- Lets a moulded plastic part, either a fan or a commutator, be pressed on a steel shaft and stay tight.
- Shaft seat: 10.045 mm h6, up to a shoulder 12 mm across. Next to the shoulder the seat is relieved, 0.2 mm deep for 1.2 mm.
- Plastic is moulded round the outside and must neither turn nor slide.
- In the fan, a bearing face lies 11 mm from the shoulder and must stay clear.
- In the commutator, live copper comes in to 8.7 mm from the axis, and at least 2 mm of plastic must remain between.
- It carries air drag or brush friction, under 0.1 N m, at up to 28,000 rpm and 120 °C.
- 200,000 a year, two per rotor.

Plastic pressed directly on steel relaxes when hot, so the grip has to be metal to metal. Brass C360 machines quickly: the bush is knurled, drilled, reamed and parted from bar in one set-up.

The bore is 10 H7. On the 10.045 h6 seat that is 0.019 to 0.045 mm tight. At 120 °C brass opens about 0.009 mm more than steel, so even the loosest pair keeps 0.010 mm, less what pressing smooths off the surfaces.

The outside is 12 mm. That matches the shoulder it stops against and leaves 2.7 mm of plastic below the live copper. The knurl keys it into the moulding.

It is 9 mm long, which stays 2 mm short of the bearing and gives 7.8 mm of grip beyond the relief. The bore has a 0.4 mm chamfer at the end that goes on first.

The model, in FreeCAD:

```python
"""Bush. Knurled outside, reamed inside. The knurl is drawn smooth."""

import FreeCAD as App
import Part
from FreeCAD import Vector

CHAMFER = 0.4
BUSH_BORE, BUSH_D, BUSH_L = 10, 12, 9  # one in the fan, one in the commutator

bush = Part.makeCylinder(BUSH_D / 2, BUSH_L).cut(
    Part.makeCylinder(BUSH_BORE / 2, BUSH_L)
)
bore_edges = [
    e
    for e in bush.Edges
    if isinstance(e.Curve, Part.Circle)
    and abs(e.Curve.Radius - BUSH_BORE / 2) < 1e-6
    and e.Curve.Center.isEqual(Vector(0, 0, 0), 1e-6)
]
bush = bush.makeChamfer(CHAMFER, bore_edges)

result = bush
Part.show(result)
```
